This pinion joins the first two meshes of a small geared auger drive: it carries the acetal wheel that the motor turns, and drives the next gear at 158 rpm, either way. It runs on a fixed, hardened 3 mm pin between case bosses 14 mm apart, with a 0.2 mm shim at each end. From the front boss, the next gear's wheel lies at 0.65 to 3.65 mm; it has 40 teeth of module 0.6, shifted by -0.3, at 15.6 mm centres. The acetal wheel, 5 mm wide, belongs at 8.65 to 13.65 mm, and the shim behind it, 8 mm across, must be able to keep it on. In a jam the torque reaches an estimated 405 Nmm. Yearly need is 60,000, greased for life.

One row of 12 teeth does both jobs. Along the front 8.3 mm the teeth have full height, 8.76 mm across, and drive the next gear. Over the last 5 mm they are stubs 7.8 mm across, which fit into a matching bore in the acetal wheel and let it turn the pinion without a key. The step between them is a shoulder to press the wheel against, and the stubs are small enough for the 8 mm shim to overlap the wheel.

In a jam the stubs' flanks press on the acetal with 405/3.6/(12 x 5 x 0.54) = 3.5 MPa, which is light.

The part is hobbed from 16MnCr5. The blank is turned down at the stub end first, so the hob passes straight through and forms both lengths in one cut. A shift of +0.3 module keeps 12 teeth from being undercut. That leaves 1.5 mm of steel between the roots and the 3.05 mm bore. Case-hardening protects teeth and bore from wear.

CAD program (build123d, mm):

```python
"""First pinion. Its teeth run on as stubs, which carry the first wheel.

Z = 0 is its front face, 0.35 mm behind the front boss; Z runs toward the stubs.
"""

from math import acos, atan2, cos, degrees, pi, radians, sin, tan
from build123d import *

def polar(r, angle, centre=(0, 0)):
    return centre[0] + r * cos(radians(angle)), centre[1] + r * sin(radians(angle))


def bearing(a, b):
    return degrees(atan2(b[1] - a[1], b[0] - a[0]))


MESHES = [(0.6, 12, 38), (0.6, 12, 40), (0.7, 12, 43), (0.8, 13, 54), (1.5, 11, 35)]
PRESSURE_ANGLE, SHIFT = 20, 0.3
BACKLASH = 0.06
GEARS = {1: (3, 6, 19.3, 5), 2: (3, 6.3, 13.8, 3), 3: (4, 3.8, 13.7, 3.4), 4: (6, 3.8, 19.3, 5.8)}
PIN_PLAY = 0.05
STUB_R = 3.9
UP = (Align.CENTER, Align.CENTER, Align.MIN)


def ring(bore, d, high):
    with BuildPart() as part:
        Cylinder(d / 2, high, align=UP)
        Hole(bore / 2)
    return part.part


def involute(module, teeth, shift=0, thin=0, tip=None, root=None):
    """A spur gear's outline with a tooth on +X; thin is taken off each tooth's thickness."""
    alpha, pitch = radians(PRESSURE_ANGLE), module * teeth / 2
    base, tip, root = pitch * cos(alpha), tip or pitch + module * (1 + shift), root or pitch - module * (1.25 - shift)

    def flank(r, side):
        a = acos(min(1, base / r))
        return polar(r, side * degrees((pi / 2 + 2 * shift * tan(alpha) - thin / module) / teeth + tan(alpha) - alpha - tan(a) + a))

    foot = root
    for _ in range(8):  # the root is one full radius, tangent to both flanks at their feet
        gap = pi / teeth - atan2(*flank(foot, 1)[::-1])
        lean = gap + acos(min(1, base / foot))
        foot = (root + foot * sin(gap) * (1 - sin(lean)) / cos(lean)) / cos(gap)
    start = max(base, foot)
    radii = [start + (tip - start) * (k / 4) ** 1.5 for k in range(5)]
    with BuildLine() as tooth:
        for side in (-1, 1):
            Spline([flank(r, side) for r in radii])
            if start > foot:
                Line(flank(foot, side), flank(start, side))
        ThreePointArc(flank(tip, -1), (tip, 0), flank(tip, 1))
        ThreePointArc(flank(foot, 1), polar(root, 180 / teeth), polar(foot, 360 / teeth + bearing((0, 0), flank(foot, -1))))
    return Face(Wire([edge.rotate(Axis.Z, 360 * k / teeth) for k in range(teeth) for edge in tooth.edges()]))


def pinion_outline(mesh, tip=None, tight=0):
    module, teeth, _ = MESHES[mesh]
    return involute(module, teeth, SHIFT, BACKLASH * module + tight, tip)


d, front, rear, wide = GEARS[1]
with BuildPart() as pinion:
    extrude(pinion_outline(1), amount=rear - front, dir=(0, 0, 1))
    with Locations((0, 0, rear - front - wide)):
        add(ring(2 * STUB_R, 4 * STUB_R, wide), mode=Mode.SUBTRACT)
    Hole((d + PIN_PLAY) / 2)

result = pinion.part
```
